- A robot's forearm must turn 300° either way from zero and be stopped mechanically before 310°. A fixed pair of pegs alone would stop it within one turn; this part lies between them and makes up the rest.
- Datum: the turning axis, with z = 0 on the floor of a round recess of 119 mm radius in the fixed housing.
- The floor is open inside 105 mm radius for the wheel's bearing. The bearing's inner ring turns with the wheel; its face is at z = 1 and reaches out to 89 mm radius.
- The turning wheel has a hub of 168 mm diameter from z = 1 to 8; its face is at z = 8.
- The wheel's peg, 12 mm thick, stands at 99 mm radius and reaches down to z = 1.7.
- Two fixed pegs, 12 mm thick, stand at 116 mm radius, 17° either side of a reference line, up to z = 7.5. At zero the wheel's peg stands on this line.
- Worst load: the drive's peak of 1,200 Nm, in a rare overrun.
- Runs in gear oil.
- 400 a year.

The two sets of pegs pass each other, so I need a loose piece that both can touch. It is a ring on the wheel's hub with one finger. The wheel's peg drags the finger round until it meets a fixed peg.

The finger is 32° wide and reaches 118 mm, overlapping the fixed pegs by 8 mm. It swings 144° either way, and the wheel's peg has 321° of free travel round it, so the forearm stops at (2 × 144 + 321) / 2 = 304.5°. The ring is 168.5 mm inside, to turn freely, and 184 mm outside, 1 mm clear of the wheel's peg. At 6 mm thick it has 1 mm of play between the bearing's face and the wheel.

At 1,200 Nm the wheel's peg pushes with 12 kN. Even with the ring right down on the bearing's face they overlap by 5.3 mm. The finger's side is flat, so the round peg meets it on a line, and there S355 yields. It bears about 900 MPa once the dent is some 2.5 mm wide, and 0.13 mm deep. That shifts the stop by less than 0.1°, which is acceptable in a rare overrun. The flat shape is laser-cut and blackened.

The part in CadQuery (millimetres):

```python
"""Roll stop, about the turning axis. Here z = 0 is the ring's underside, which lies 1 to 2 mm above the recess floor."""

import math
import cadquery as cq

ROLL_RING = (168, 184, 6)
ROLL_FINGER = (118, 32)
MIDDLE = (0, 0)


def polar(radius, angle, centre=MIDDLE):
    return centre[0] + radius * math.cos(math.radians(angle)), centre[1] + radius * math.sin(math.radians(angle))


hub_d, outside, thick = ROLL_RING
reach, span = ROLL_FINGER

finger = (
    cq.Workplane("XY")
    .moveTo(*MIDDLE)
    .lineTo(*polar(reach, -span / 2))
    .threePointArc(polar(reach, 0), polar(reach, span / 2))
    .close()
    .extrude(thick)
)

ring = (
    cq.Workplane("XY")
    .circle(outside / 2)
    .extrude(thick)
    .union(finger)
    .edges("|Z")
    .filter(lambda edge: abs(edge.Center().y) > 1)
    .fillet(1)
    .faces(">Z")
    .workplane(origin=(0, 0, 0))
    .hole(hub_d + 2 * 0.25)
)

result = ring
```
